The first valve's tuning slide on a tuba ends in a U-shaped tube, made as two shells that meet on its middle plane; this part is one shell, and 240 are needed a year. The U's two ends enter rings with a 21.1 mm bore, 50 mm apart between centres, by 7 mm each. The legs beyond have a 19.6 mm bore, which the U must not narrow. The player pulls the slide by this U, and inside there is damp breath at up to 0.1 bar.

With 50 mm between centres the U is a half circle of 25 mm radius. Bending 21 mm tube that tightly would stretch its outside by 10.5 / 25 = 42% and thin it there. Pressing shells from sheet keeps the wall more even.

The U's two legs are alike, so a shell turned over, left leg for right, matches its mate, and both are the same part from one tool. Each is a half-round channel 10.5 mm deep with no undercut, in 0.6 mm soft 70/30 brass. The bore comes to 19.8 mm, just over that of the legs. A straight 7 mm at each end fills its share of the ring. The two shells are brazed along the edges and the seam is smoothed inside, then the outside is silver plated.

The model, in FreeCAD:

```python
"""First crook half."""

import FreeCAD as App
import Part
from FreeCAD import Vector

SHEET = 0.6
TUBE_D = 21
RING_L = 14
FIRST_Y = (122, 172)

FIRST_W = FIRST_Y[1] - FIRST_Y[0]
d = TUBE_D
wall = SHEET

ro = d / 2
ri = d / 2 - wall
profile = Part.Face(Part.Wire([
    Part.Arc(Vector(-ro, 0, 0), Vector(0, 0, ro), Vector(ro, 0, 0)).toShape(),
    Part.LineSegment(Vector(ro, 0, 0), Vector(ri, 0, 0)).toShape(),
    Part.Arc(Vector(ri, 0, 0), Vector(0, 0, ri), Vector(-ri, 0, 0)).toShape(),
    Part.LineSegment(Vector(-ri, 0, 0), Vector(-ro, 0, 0)).toShape(),
]))

leg = profile.extrude(Vector(0, RING_L / 2, 0))
bend = profile.translated(Vector(0, RING_L / 2, 0)).revolve(
    Vector(FIRST_W / 2, RING_L / 2, 0), Vector(0, 0, -1), 180
)

result = bend.multiFuse([leg, leg.translated(Vector(FIRST_W, 0, 0))]).removeSplitter()
Part.show(result)
```
